When the first of four sprung nuts on a heat sink is driven, that corner dips and can chip the processor. We want a prop at each corner. Datum: nut axis, underside of the sink base; y points away from the sink's centreline.
- A steel frame to stand on lies at z -6.
- The sink has two 1.8 mm through-holes at x ±2.2, y -8.6.
- A plastic cup on the sink has two hooks that will bear down on the prop: undersides at z 19.1, y -7.3 to -4.7, open out to 7.6 mm from the axis in x. In line with the sink's holes the cup has two of 1.4 mm, which end at z 10.8.
- The spring, 10.4 mm across, fills the middle up to z 21.

Worst case is one nut driven home alone, 186 N. Eight per server makes 800,000 a year.

Only something thin passes the sink's 1.8 mm holes and the cup's 1.4 mm ones, so the prop is a bent wire: 1.2 mm stainless 304, which needs no plating after bending. Two legs go down through the sink and stand on the frame. At z 18 they turn outward into a loop round the spring, 14 mm wide between centrelines, which runs under both hooks. That takes six square bends, all of 1.8 mm radius, so one bending tool does them.

The wire's top is at 18.6 mm, so a corner can dip 0.5 mm before the hooks land on it. In normal use the wire is therefore unloaded and takes nothing from the springs.

It doesn't meet the worst case. With 93 N a leg, acting about 5 mm to the side, 93 x 5 / 0.17 is over 2,500 MPa, and the loop would bend. It steadies the sink while the nuts are run down crosswise in steps, and the fitting instruction must say so.

The part in CadQuery (millimetres):

```python
"""Tilt wire."""

import cadquery as cq

BOARD_Z = 5
BOARD_T = 2.4
DECK = BOARD_Z + BOARD_T
BOLSTER_T = 2
SINK_Z = DECK + 8
WIRE_D, WIRE_LEG, WIRE_LOOP, WIRE_Z, WIRE_R = 1.2, (2.2, 8.6), (7, 9.2), (DECK + BOLSTER_T - SINK_Z, 18), 1.8


def wire_path():
    (a, b), (c, d), (low, high) = WIRE_LEG, WIRE_LOOP, WIRE_Z
    half = [(a, -b, low), (a, -b, high), (c, -b, high), (c, d, high)]
    return half + [(-x, y, z) for x, y, z in half[::-1]]


points = [cq.Vector(*q) for q in wire_path()]
edges = []
start = points[0]
for before, corner, after in zip(points, points[1:], points[2:]):
    into, out = (corner - before).normalized(), (after - corner).normalized()
    bend_start, bend_end = corner - into * WIRE_R, corner + out * WIRE_R
    edges.append(cq.Edge.makeLine(start, bend_start))
    edges.append(cq.Edge.makeTangentArc(bend_start, into, bend_end))
    start = bend_end
edges.append(cq.Edge.makeLine(start, points[-1]))
path = cq.Wire.assembleEdges(edges)

result = cq.Workplane("XY", origin=points[0].toTuple()).circle(WIRE_D / 2).sweep(path)
```
